- Joins a robot's tyre to its axle and carries a snap-on outer dome.
- Datum: inner edge of the wheel on the axle line; z outward.
- Tyre: silicone, bore 93 before stretching, seat 95 across, z = 2.5 to 10.5, with a 1 × 1 bead at each edge.
- Axle: 3.96 across, flat 1.5 off centre, ending at z = 20.5, with an M2 thread in its end. It can float 0.25 outward and 0.35 inward.
- Dome: mouth at z = 10.5, bore 94.4 across from z = 11.5. Four loops, 9 wide and 1.6 thick, reach 7.6 inward under the tyre from radius 45.8. Their windows are 5 × 2.6, from 3.4 to 6 inward of the mouth.
- Fixed body collar: radius 44, up to z = 3. Hair must not get past it.
- Fixed parts inside reach z = 13.1; a felt washer at the axle reaches z = 14.05 and should be touched.
- Load: 30 N at the tyre's middle, 47 mN m, and falls from 0.45 m.
- 40,000 a year, two in each robot.

The tyre's load acts 8.3 mm inboard of where a web can stand, since fixed parts fill the wheel's hollow. The web therefore bends: 30 N × 8.3 mm = 250 N mm. Six spokes, 7 mm wide and 1.8 mm thick, share it. The most loaded one takes about a third, which gives 22 MPa without counting its rib. PC bears that and suits the falls.

The web starts at z = 13.9, where a flat face would press the felt by 0.15 mm. But the axle can float 0.25 mm outward, and a flat face would then stand 0.1 mm clear of the felt. So the web's inner face has a raised ring round the bore, 11.5 mm across and 0.2 mm high; it presses the felt by at least 0.1 mm. With the axle 0.35 mm inward, the ring still clears the fixed parts by 0.25 mm. A boss with a D-shaped bore takes the axle, and the M2 screw clamps it through a 1.8 mm end wall.

The rim's bore has a 45 mm radius and overlaps the fixed collar by 3 mm with 1 mm of gap, to hold hair back. An inner lip covers one bead of the tyre.

Four notches take the dome's loops. Each has a barb that stands 0.5 mm over the loop's inner face. Side cores form notches and barbs.

The model, in CadQuery:

```python
"""Wheel hub."""

import math

import cadquery as cq

AXLE_X = 52
AXLE_D = 4
HUB_FLAT = 1.5
AXLE_L = 22.5
HUB_X, TYRE_X, TYRE_W, TYRE_SEAT_R, HUB_LIP_R, HUB_BORE_R = 54, 56.5, 8, 47.5, 49.7, 45
DOME_X = TYRE_X + TYRE_W
WEB_X = 67.9
FELT_RING_R, FELT_RING_H = 5.75, 0.2  # a raised ring on the web, which presses the felt washer even when the axle floats outward
DOME_BORE_R = 47.2
BEAD = 1
SPOKES, SPOKE_W, SPOKE_R = 6, 7, (15, 40)
LOOPS, LOOP_R, LOOP_W, LOOP_L, LOOP_CATCH, LOOP_WINDOW, SNAP = 4, 45.8, 9, 7.6, 6, (5, 2.6), 0.5  # the dome's catches
FAR = 200


def turned(profile):
    """A solid of revolution from (radius, height) corners."""
    return cq.Workplane("XZ").polyline(profile).close().revolve(360, (0, 0, 0), (0, 1, 0))


def d_shape(d, flat, z, height):
    """A round section with a flat toward +y."""
    half_chord = math.sqrt((d / 2) ** 2 - flat ** 2)
    return (
        cq.Workplane("XY", origin=(0, 0, z))
        .moveTo(-half_chord, flat)
        .threePointArc((0, -d / 2), (half_chord, flat))
        .close()
        .extrude(height)
    )


def round_the_wheel(shape, count):
    return [shape.rotate((0, 0, 0), (0, 0, 1), 360 * k / count) for k in range(count)]


def loop_notch():
    """The room in the hub's rim for one of the dome's catches."""
    z0, z1 = DOME_X - HUB_X - LOOP_L - 0.2, WEB_X - HUB_X + 3
    return (
        cq.Workplane("XY")
        .box(LOOP_W + 0.6, FAR, z1 - z0, centered=(True, False, False))
        .translate((0, LOOP_R - 0.1, z0))
    )


tyre, dome, web, end = TYRE_X - HUB_X, DOME_X - HUB_X, WEB_X - HUB_X, AXLE_X + AXLE_L - HUB_X
catch, half = dome - LOOP_CATCH + 0.2, LOOP_WINDOW[0] / 2 - 0.2
barb = (
    cq.Workplane("YZ")
    .polyline([(LOOP_R - 0.3, catch), (LOOP_R + SNAP, catch), (LOOP_R + SNAP, catch + 0.8), (LOOP_R - 0.1, catch + 2.4), (LOOP_R - 0.3, catch + 2.4)])
    .close()
    .extrude(half, both=True)
)

hub = turned([(HUB_BORE_R + 0.2, 0), (HUB_LIP_R - 0.8, 0), (HUB_LIP_R, 0.8), (HUB_LIP_R, tyre), (TYRE_SEAT_R + BEAD + 0.1, tyre),
              (TYRE_SEAT_R + BEAD + 0.05, tyre - BEAD), (TYRE_SEAT_R + 0.05, tyre - BEAD), (TYRE_SEAT_R - 0.05, dome + BEAD), (DOME_BORE_R - 0.1, dome + BEAD),
              (DOME_BORE_R - 0.15, dome + 2.2), (46, web), (43.3, web + 1.8),
              (4.5, web + 1.8), (4.3, end + 1.8), (1.15, end + 1.8), (1.15, web),
              (2.5, web), (2.55, web - FELT_RING_H), (FELT_RING_R, web - FELT_RING_H), (FELT_RING_R + 0.05, web), (42.6, web), (HUB_BORE_R - 0.8, dome + 1.5),
              (HUB_BORE_R - 0.65, tyre + 1.5), (HUB_BORE_R, tyre + 0.3)])
for notch in round_the_wheel(loop_notch(), LOOPS):
    hub = hub.cut(notch)
for b in round_the_wheel(barb, LOOPS):
    hub = hub.union(b)

windows = cq.Workplane("XY", origin=(0, 0, web)).circle(SPOKE_R[1]).circle(SPOKE_R[0]).extrude(2)
spoke = cq.Workplane("XY", origin=(SPOKE_R[1] / 2, 0, web - 1)).rect(SPOKE_R[1] + 2, SPOKE_W).extrude(4)
for s in round_the_wheel(spoke, SPOKES):
    windows = windows.cut(s)
hub = hub.cut(windows.edges("|Z").fillet(2.5))

rib = (
    cq.Workplane("XZ")
    .polyline([(4, web + 1), (38, web + 1), (38, web + 2.2), (4, web + 4.8)])
    .close()
    .extrude(0.55, both=True)
)
for r in round_the_wheel(rib, SPOKES):  # a rib on each spoke
    hub = hub.union(r)

hub = hub.cut(d_shape(AXLE_D, HUB_FLAT + 0.02, web, end - web))
hub = hub.cut(turned([(0, web), (AXLE_D / 2 + 0.4, web), (AXLE_D / 2, web + 0.4), (0, web + 0.4)]))

result = hub
```
